Needed: 4,000 pistons a year for a double-acting air cylinder with a finished bore of 20.025 mm. The datum is the rod's shoulder, against which the piston's front end stops; positions run rearward.

- Rod: 5.97 mm stem, 7.97 mm shoulder with a 0.2 mm root radius. A groove 4.8 mm across, from 18.2 to 19.7 mm, locks the piston. An O-ring in the stem seals at 11.2 to 12.6 mm.
- A rubber stop ring at each end, 15 mm across and 2.5 mm thick. Its inner bead, on the piston's side, is 8.0 mm across and 1.1 mm wide; past the bead the hole is at least 9.8 mm across. The rings' outer faces lie at -0.3 and 18.2 mm; beyond, only 10 mm across is free.
- Piston seal 20 × 14 × 2.2; split magnet ring 19.4 × 13 × 4.
- Retracted, an air opening in the bore wall starts at 14.45 mm and must stay open.
- 718 N between piston and rod, either way.

Every feature is round, so the piston is turned from bar. It must also lock to the rod without a loose fastener. I let its rear end run on as a thin lip and swage that into the rod's groove, which is why the alloy is 6061 in the soft T4 temper. The lip shears over π × 5.97 × 1.5 = 28 mm², so 718 N gives 26 MPa.

The bore is reamed to 6 H7 for the stem and the O-ring. Its front mouth has a 0.3 mm chamfer to clear the shoulder's radius.

Three lands of 19.9 mm guide the piston, with the seal and magnet in grooves between them. The last land ends at 14.2 mm, and behind it the diameter drops to 17 mm, so the air opening stays clear.

Each hub has an 8.2 mm groove behind a 9.6 mm collar. The stop ring's bead stretches over the collar and is caught by 0.7 mm a side.

CAD program (CadQuery, mm):

```python
"""Piston. Origin at its own front shoulder, 2.2 mm behind the rod's shoulder from which the brief counts; the axis along z, rearward. With open_lip: before swaging, with a straight lip that ends so far behind the rear shoulder."""

import cadquery as cq

BORE = 20
STROKE = 15  # +1 / 0
OVERTRAVEL = 0.4
TRAVEL = STROKE + OVERTRAVEL
DEAD_LENGTH = 46
LENGTH = DEAD_LENGTH + STROKE
FRONT_WALL = 18.6
RING_LIP = 2
RING_T = 1
RING_X = LENGTH - RING_LIP - RING_T
SPIGOT_L = 4.5
FLANGE_T = 1
COVER_X = RING_X - FLANGE_T - SPIGOT_L
BUMPER_T = 2.5
PISTON_X = FRONT_WALL + TRAVEL + BUMPER_T  # retracted
PISTON_L = COVER_X - BUMPER_T - PISTON_X
PISTON_PLAY, PISTON_CHAMFER = 0.1, 0.3
PISTON_D = BORE - PISTON_PLAY
STEP_D, FRONT_STEP, REAR_STEP = 17, 0.5, 1.5
SEAL_Z, SEAL_GROOVE_W, SEAL_GROOVE_D = 2.5, 2.5, 14
MAGNET_Z, MAGNET_PLAY = 6.5, 0.2
PISTON_BORE = 6  # reamed H7
HUB_D, HUB_L = 9.6, 2.2  # a hub at each end, whose collar keeps a bumper
HUB_GROOVE_D, HUB_GROOVE_W = 8.2, 1.2
LIP_D, LIP_END_D = 8.4, 6.8  # the rear hub runs on as a lip, which is swaged into the rod
SWAGE_AT, SWAGE_W, SWAGE_D = 2.5, 1.5, 4.8  # square groove for the lip, from the piston's rear shoulder
MAGNET_BORE = 13
MAGNET_T = 4
open_lip = None

bore, hub, neck, lip = PISTON_BORE / 2, HUB_D / 2, HUB_GROOVE_D / 2, LIP_D / 2
edge, root, groove = PISTON_CHAMFER, PISTON_L + HUB_L, PISTON_L + SWAGE_AT
outer, step, rear = PISTON_D / 2, STEP_D / 2, PISTON_L - REAR_STEP

body_outline = [
    (step, 0), (step, FRONT_STEP), (outer - edge, FRONT_STEP), (outer, FRONT_STEP + edge),
    # Grooves for the seal and the magnet
    (outer, SEAL_Z), (SEAL_GROOVE_D / 2, SEAL_Z),
    (SEAL_GROOVE_D / 2, SEAL_Z + SEAL_GROOVE_W), (outer, SEAL_Z + SEAL_GROOVE_W),
    (outer, MAGNET_Z), (MAGNET_BORE / 2, MAGNET_Z),
    (MAGNET_BORE / 2, MAGNET_Z + MAGNET_T + MAGNET_PLAY), (outer, MAGNET_Z + MAGNET_T + MAGNET_PLAY),
    (outer, rear - edge), (outer - edge, rear), (step, rear), (step, PISTON_L),
]

# A hub at each end, with a groove and a collar for its bumper; the front one bears on the rod's shoulder
hub_outline = [(neck, 0), (neck, HUB_GROOVE_W), (hub, HUB_GROOVE_W), (hub, HUB_L - edge), (hub - edge, HUB_L)]
front_hub = [(bore, edge - HUB_L), (bore + edge, -HUB_L)] + [(r, -z) for r, z in reversed(hub_outline)]
rear_hub = [(r, PISTON_L + z) for r, z in hub_outline]

# The lip locks the piston against that shoulder
if open_lip:
    end = PISTON_L + open_lip
    lip_outline = [(lip, root), (lip, end - edge), (lip - edge, end), (bore + edge, end), (bore, end - edge)]
else:
    lip_outline = [(lip, root), (lip, groove), (LIP_END_D / 2, groove + SWAGE_W), (SWAGE_D / 2, groove + SWAGE_W),
                   (SWAGE_D / 2, groove), (bore, groove)]

result = (
    cq.Workplane("XZ")
    .polyline(front_hub + body_outline + rear_hub + lip_outline)
    .close()
    .revolve(360, (0, 0, 0), (0, 1, 0))
)
```
